A mower's cutting head rests on a peg and lifts off it whenever it rides over a bump. It then drops back, metal pin on plastic peg. Please design a soft sleeve that goes between the two.

The peg is 6.3 mm across at its foot, narrows by half a degree a side, and is 10 mm long. The head's steel pin is 6 mm across and lies parallel to the peg. At rest the two axes must be 8 mm apart, since this distance sets the cutting height. The pin covers the peg from about 2 mm above its foot to its tip.

The head rests with up to 11 N and can fall back by almost 50 mm. The place is inside a closed housing, between frost and summer heat. One per mower, 4,000 a year.

The distance of 8 mm less the pin's radius of 3 leaves a sleeve of 5 mm radius, so the outside must be 10 mm once the sleeve is on the peg. I make the bore 5.5 mm and the outside 9.5 mm. The peg stretches the bore by 0.6 to 0.8 mm and the outside to about 10 mm, and that grip holds the sleeve without glue or a clip. A bore of 6 mm would be stretched by only 0.1 to 0.3 mm. The bore of extruded rubber tube this size varies by about 0.35 mm either way, so some sleeves would be loose and could slip off. With 5.5 mm, even the widest bore grips by almost 0.3 mm.

This leaves a 2 mm wall of rubber, which softens small landings but not a full fall. That one brings 11 N x 50 mm = 0.55 J. Squeezed to half, by 1 mm with some 100 N, the rubber has taken up 0.1 J at most. The peg and the parts behind it bear the rest, and the 8 mm between the axes leaves no room for more rubber. So the peg must be proved with repeated drops from the full height before the mower is released. EPDM stays elastic in frost and heat. A length of 8 mm covers nearly all of the pin's contact and still lets the sleeve sit wholly on the peg.

The shape is a plain ring, so it needs no mould: I cut it square from extruded tube.

The model, in CadQuery:

```python
"""Stop rubber."""

import cadquery as cq

STOP_RUBBER = (5.5, 9.5, 8)  # bore, outside and length as cut; the peg stretches the outside to about 10


def ring(bore, outside, high):
    return cq.Workplane("XY").circle(outside / 2).circle(bore / 2).extrude(high)


result = ring(*STOP_RUBBER)
```
